Binocular objectives must be shifted sideways until both telescopes point the same way, then stay put. This part holds one lens, 31.3 mm across and 6 mm thick with flat seats at its rim, and leaves 30 mm clear. It turns in a ring with a 34 mm bore, 12 mm deep, whose floor has a 31 mm hole; that bore lies 0.25 mm off the barrel's axis, and the ring can turn too. Together they must move the lens up to 0.5 mm in any direction. An M32 × 0.5 ring, 2.5 mm long, retains the lens from the front. Afterwards a flat washer with a 32 mm bore clamps the part from the front, without relying on the ring around it. The aligner reaches it only from the front. Yearly need: 24,000.

To add 0.25 mm to the outer ring's 0.25 mm, the lens bore is cut 0.25 mm off the centre of the outside. Turning both rings then puts the lens anywhere within 0.5 mm.

It is turned from aluminium 6061 tube, bored off centre and anodised black against stray light. The outside is 33.96 mm, a running fit in the 34 mm bore. The lens has 0.16 mm of play in a 31.46 mm bore and rests on a ledge with a 30 mm opening. On the thin side 0.73 mm of wall is left outside the retaining thread.

The length is 12.1 mm, so the front stands 0.1 mm out of its pocket and the washer is sure to clamp it. Slots 1 mm wide and 0.6 mm deep across the front take a spanner during alignment.

The part in OpenSCAD (millimetres):

```openscad
// Objective cell.

$fn = 96;

APERTURE = 30;
RUN_PLAY = 0.04;
BARREL_L = 23;
ECCENTRIC_SEAT = 7;
LOCK_L = 2;
LOCK_Z = 0.2 - BARREL_L;
TAB_T = 0.5;
ECCENTRICITY = 0.25;
ECCENTRIC_LIP = 1.2;
CELL_D = 34;
CELL_Z = LOCK_Z + LOCK_L + TAB_T;
CELL_L = -CELL_Z - ECCENTRIC_SEAT - ECCENTRIC_LIP;
RETAINER_THREAD = [32, 0.5];
LENS_T = 6;
LENS_Z = -17.5;
NOTCH_W = 1;
NOTCH_DEPTH = 0.6;
CHAMFER = 0.3;
eps = 0.01;

// The bore that an inside thread is cut in.
function core(thread) = round(100 * (thread[0] - 1.08 * thread[1])) / 100;

// A round body from the [diameter, z] corners of its section.
module spun(outline) {
    rotate_extrude()
        polygon([for (p = outline) [p[0] / 2, p[1]]]);
}

// Spanner slots across a front face.
module notches(z, across) {
    translate([-(across + 2) / 2, -NOTCH_W / 2, z - eps])
        cube([across + 2, NOTCH_W, NOTCH_DEPTH + eps]);
}

CELL_SEAT = LENS_Z + LENS_T - CELL_Z;
CELL_THREAD_L = LENS_Z - CELL_Z + 0.5;

module cell() {
    d = CELL_D - RUN_PLAY;
    bore = core(RETAINER_THREAD);
    thread = CELL_THREAD_L;

    difference() {
        translate([0, ECCENTRICITY, 0])
            spun([
                [0, 0],
                [d, 0],
                [d, CELL_L - CHAMFER],
                [d - 2 * CHAMFER, CELL_L],
                [0, CELL_L]
            ]);
        spun([
            [0, -eps],
            [RETAINER_THREAD[0], -eps],
            [RETAINER_THREAD[0], thread],
            [bore, thread],
            [bore, CELL_SEAT],
            [APERTURE, CELL_SEAT],
            [APERTURE, CELL_L + eps],
            [0, CELL_L + eps]
        ]);
        notches(0, CELL_D);
    }
}

cell();
```
